A 3 kg drone is launched by a bungee and lands sliding on its belly. This part takes the bungee's loop.

Datum: the belly's outer face and the front edge of the opening.

- The loop is 4 mm cord. It pulls forward with up to 150 N and must drop off by itself when the aircraft overtakes it.
- Opening in the foam belly: 18.2 mm wide, 49 mm long. The foam is 6 mm thick, with cross ribs at both ends of the opening.
- Above the opening the room ends 17 mm from the outer face, under a sliding battery sled.
- Nothing may stand out below the belly.
- The pull must not tear the part out of the foam.
- Grass and soil get in.
- Yearly need: 400.

The loop must hold under forward pull and let go otherwise, without a moving part. A finger raked aft does that: pull draws the loop up to the root, and once the cord trails it slides off the tip.

The finger hangs in a recess that starts 0.3 mm inside the belly. It is 5 mm wide, with 5.3 mm free on each side for the 4 mm cord. A ramp in front lets the cord leave forward.

With 150 N at the very tip, the worst section lies about 8 mm up. The finger is 8 mm long there, but it leans 40° aft, so the section square to it is only 6.1 mm: 6 × 150 × 7.7 / (5 × 6.1²) = 37 MPa, about four fifths of what sintered PA12 bears. Once the loop is drawn up to the root, its lever is far shorter. The part is built on its side, so the finger bends within the layers. A 1.6 mm doubler backs the roof at the root.

A flange 32 mm wide rests on the inside of the foam, so a downward pull presses on the wall and does not peel the glue.

The model, in FreeCAD:

```python
"""Launch hook. For the loop of a bungee, which slips off aft as the aircraft overtakes it. It lies within the belly, and its flange rests on the inside of the wall.

y points aft and z up. The belly's outer face lies at z = 80, and the front edge of the opening at y = -119.
"""

import FreeCAD as App
import Part
from FreeCAD import Vector

GLUE = 0.1  # bond line
PLAY = 0.3  # between printed or moulded pieces that part
SKIN = 1.6  # wall of printed shells
BELLY_Z = 80
FLOOR_Z = 94
SKID_WALL = 6
WALL_POCKETS = [(-150, -128), (-119, -70), (-58, 16), (22, 92), (100, 184), (190, 270), (278, 356), (362, 440), (446, 520), (526, 594), (603, 688)]  # between the moulded ribs
HOOK_X, HOOK_Y, HOOK_TOP, HOOK_FLANGE = 9, WALL_POCKETS[1], FLOOR_Z - 1, 7  # the launch hook's recess lies between two ribs
HOOK_ROOT, HOOK_TIP, HOOK_T = (-102, -92), (-89, -85), 5  # its finger is raked aft
THIN_SKIN = 1.2


def box(xs, ys, zs):
    """A block between two values on each axis."""
    return Part.makeBox(xs[1] - xs[0], ys[1] - ys[0], zs[1] - zs[0], Vector(xs[0], ys[0], zs[0]))


def prism(corners, span, radius=0):
    """A polygon in y and z, drawn out between two values of x."""
    points = [Vector(span[0], y, z) for y, z in corners]
    outline = Part.Face(Part.makePolygon(points + points[:1]))
    solid = outline.extrude(Vector(span[1] - span[0], 0, 0))
    if radius:
        solid = solid.makeFillet(radius, [e for e in solid.Edges if e.BoundBox.XLength > 0.01])
    return solid


def both(half):
    return -half, half


front, rear, root = HOOK_Y[0] + GLUE, HOOK_Y[1] - GLUE, HOOK_ROOT[0]
low, wall, roof = BELLY_Z + PLAY, BELLY_Z + SKID_WALL + PLAY, HOOK_TOP - SKIN

hook = prism([(front, low), (front, wall + THIN_SKIN), (root - 6, HOOK_TOP), (rear, HOOK_TOP), (rear, low)], both(HOOK_X))
hook = hook.fuse(box(both(HOOK_X + HOOK_FLANGE), (front, rear), (wall, wall + THIN_SKIN))).removeSplitter()
hook = hook.cut(prism([(front + SKIN, low), (root - 2, roof), (rear - 4, roof), (rear - THIN_SKIN, low)], both(HOOK_X - THIN_SKIN)))  # the cord leaves by the ramp in front
finger = prism([*((y, roof + 1) for y in HOOK_ROOT), *((y, low + 0.5) for y in HOOK_TIP[::-1])], both(HOOK_T / 2), radius=0.8)
hook = hook.fuse(finger).removeSplitter()
hook = hook.fuse(box(both(HOOK_X), (root - 2, HOOK_ROOT[1] + 6), (HOOK_TOP, HOOK_TOP + SKIN))).removeSplitter()  # doubler behind the root

result = hook
Part.show(result)
```
